The sheet-steel hood of a floor vehicle rests on posts, but must be held down and in place along its two sides. Six of these parts do that, three a side, hidden behind removable doors.
- The hood's edge is a flat 2 mm steel sheet; its underside is 42 above the axis of an M6 thread in the frame.
- The frame's face is upright. The door's inner face is 8 mm in front of it, and part and screw head (3.3 high) must both fit in between.
- The hood weighs about 25 kg; the hardest start puts some 12 N on each part.
- The hood is a welded sheet structure, so its places scatter by a few tenths.
- It comes off for service with the doors removed. Yearly need: 600.

Eight millimetres between frame and door decide the thickness. A 3 mm plate and a 3.3 mm screw head leave 1.7 to the door, and 3 mm is far more than 12 N asks.

The lug is a plain tongue, 30 wide, welded by its square upper end to the underside of the hood. It hangs straight down past the frame's face, with the hole 42 below the sheet, so no bend is needed. The hole is 7 for an M6 screw, which takes up half a millimetre of welding scatter in each direction. The lower corners are rounded by 5, as they lead the way when the hood is lowered over the frame.

DC01 welds well to the hood's thin sheet and is painted with it. The laser cuts the whole part, hole included.

CAD program (FreeCAD, mm):

```python
"""Hood lug. Hangs under the hood's edge, behind a side door. The screw's axis runs through the origin, Y points up, and z = 0 lies on the frame's face"""

import FreeCAD as App
import Part
from FreeCAD import Vector

SKIN = 2
SHOULDER_Z = 260
WALL_TOP = SHOULDER_Z - SKIN
HOOD_LUG_T = 3
HOOD_SCREW_Z = 216

lug = Part.makeBox(30, WALL_TOP - HOOD_SCREW_Z + 12, HOOD_LUG_T, Vector(-15, -12, 0))
corners = [e for e in lug.Edges if abs(e.CenterOfMass.y + 12) < 0.01 and abs(abs(e.CenterOfMass.x) - 15) < 0.01]
lug = lug.makeFillet(5, corners)
lug = lug.cut(Part.makeCylinder(3.5, HOOD_LUG_T + 2, Vector(0, 0, -1)))

result = lug
Part.show(result)
```
